- Ends the spiral steel liner that guides 1.2 mm welding wire through a torch neck, holds it in place and keeps gas from escaping round it.
- Liner: 4.6 mm outside, 2.0 mm bore, to be joined for good.
- Port, measured forward from its rear face: M8 x 1 thread to 6 mm, a 7 mm drilling to 7.5 mm, a 60 degree cone down to 5.8 mm, then a plain 5.8 mm bore to 13 mm. Beyond it lies a 7.1 mm bore that must still pass gas.
- Seal: an O-ring of 4 mm bore and 1 mm cord.
- Conduit: its hollow stud enters the port by 5 mm and can press on the nipple.
- Wire arrives from the conduit and must thread itself.
- The liner is replaced from the rear, and fingers need something to grip once it has been pushed back from the front.
- 500 a year.

The liner is crimped in, so the brass must stretch without cracking: C260, turned. The front sleeve is 4 mm long and measures 5.6 mm outside once crimped.

Behind it the O-ring sits in a 4.2 mm groove between two lips. In the 5.8 mm bore it has 0.8 mm of room for 1 mm of cord, a squeeze of a fifth. The lips guard it on the way in.

A 6.8 mm flange with a 60 degree front rests in the port's cone. Its rear face lies 5 mm inside the port, where the conduit's stud presses on it. No other fastening is needed.

From there a 4.6 mm stem runs back inside the hollow stud, flush with the port. With the conduit off, it's what the fingers pull.

The wire enters through a 3.8 mm funnel into a 1.8 mm bore. This is smaller than the liner's 2 mm, so the wire meets no ledge going forward.

The part in build123d (millimetres):

```python
"""Liner nipple. z runs back from its front end; its rear end, at z = 16.5, lies flush with the port's rear face."""

import math
from build123d import *

EDGE = 0.3
SLIP_PLAY = 0.2  # on the diameter of what is pushed in by hand
FINE_PITCH = 1
FUNNEL = 60  # included angle of every cone that wire, liner or the liner's O-ring slides into
TAP_LEAD = 1.5  # pitches of drilled hole beyond a thread
LINER_D = 4.6
LINER_SEAL_BORE = 5.8
PORT_THREAD, PORT_TAP_DEPTH = 8, 6  # M8 x 1 for the wire conduit, whose end may be 11 across; 2 N m
CONDUIT_STUD = 5  # the conduit's hollow stud goes in so far, and then seats on the liner nipple
PORT_TAP_DRILL = PORT_THREAD - FINE_PITCH
PORT_DRILL_DEPTH = PORT_TAP_DEPTH + TAP_LEAD * FINE_PITCH
CRIMP_LENGTH, LINER_LIP = 4, 1
LINER_GROOVE_D, LINER_GROOVE = 4.2, 1.3
LINER_NIPPLE_LENGTH, WIRE_WAY, LINER_FUNNEL_D = 16.5, 1.8, 3.8
CRIMP_D = LINER_SEAL_BORE - SLIP_PLAY
LINER_FLANGE_D = PORT_TAP_DRILL - SLIP_PLAY
LINER_GROOVE_FROM = CRIMP_LENGTH + LINER_LIP


def cone(large, small, angle=118):
    """Length of a drill's cone between two diameters."""
    return (large - small) / 2 / math.tan(math.radians(angle / 2))


LINER_CONE_FROM = LINER_NIPPLE_LENGTH - PORT_DRILL_DEPTH - cone(PORT_TAP_DRILL, CRIMP_D, FUNNEL)
LINER_STEM_FROM = LINER_NIPPLE_LENGTH - CONDUIT_STUD
LINER_NIPPLE_OUTSIDE = [
    (CRIMP_D - EDGE, 0), (CRIMP_D, EDGE), (CRIMP_D, LINER_GROOVE_FROM), (LINER_GROOVE_D, LINER_GROOVE_FROM), (LINER_GROOVE_D, LINER_GROOVE_FROM + LINER_GROOVE),
    (CRIMP_D, LINER_GROOVE_FROM + LINER_GROOVE), (CRIMP_D, LINER_CONE_FROM), (LINER_FLANGE_D, LINER_CONE_FROM + cone(LINER_FLANGE_D, CRIMP_D, FUNNEL)),
    (LINER_FLANGE_D, LINER_STEM_FROM), (LINER_D, LINER_STEM_FROM), (LINER_D, LINER_NIPPLE_LENGTH - EDGE), (LINER_D - EDGE, LINER_NIPPLE_LENGTH)]
LINER_NIPPLE_INSIDE = [  # as it sits once crimped
    (LINER_D + EDGE, 0), (LINER_D, EDGE / 2), (LINER_D, CRIMP_LENGTH), (WIRE_WAY, CRIMP_LENGTH),
    (WIRE_WAY, LINER_NIPPLE_LENGTH - cone(LINER_FUNNEL_D, WIRE_WAY, FUNNEL)), (LINER_FUNNEL_D, LINER_NIPPLE_LENGTH)]


def half_section(profile):
    """The face between a profile and the z axis."""
    with BuildSketch(Plane.XZ) as section:
        with BuildLine():
            Polyline((0, profile[0][1]), *[(d / 2, z) for d, z in profile], (0, profile[-1][1]), close=True)
        make_face()
    return section.sketch


with BuildPart() as nipple:
    revolve(half_section(LINER_NIPPLE_OUTSIDE), Axis.Z)
    revolve(half_section(LINER_NIPPLE_INSIDE), Axis.Z, mode=Mode.SUBTRACT)

result = nipple.part
```
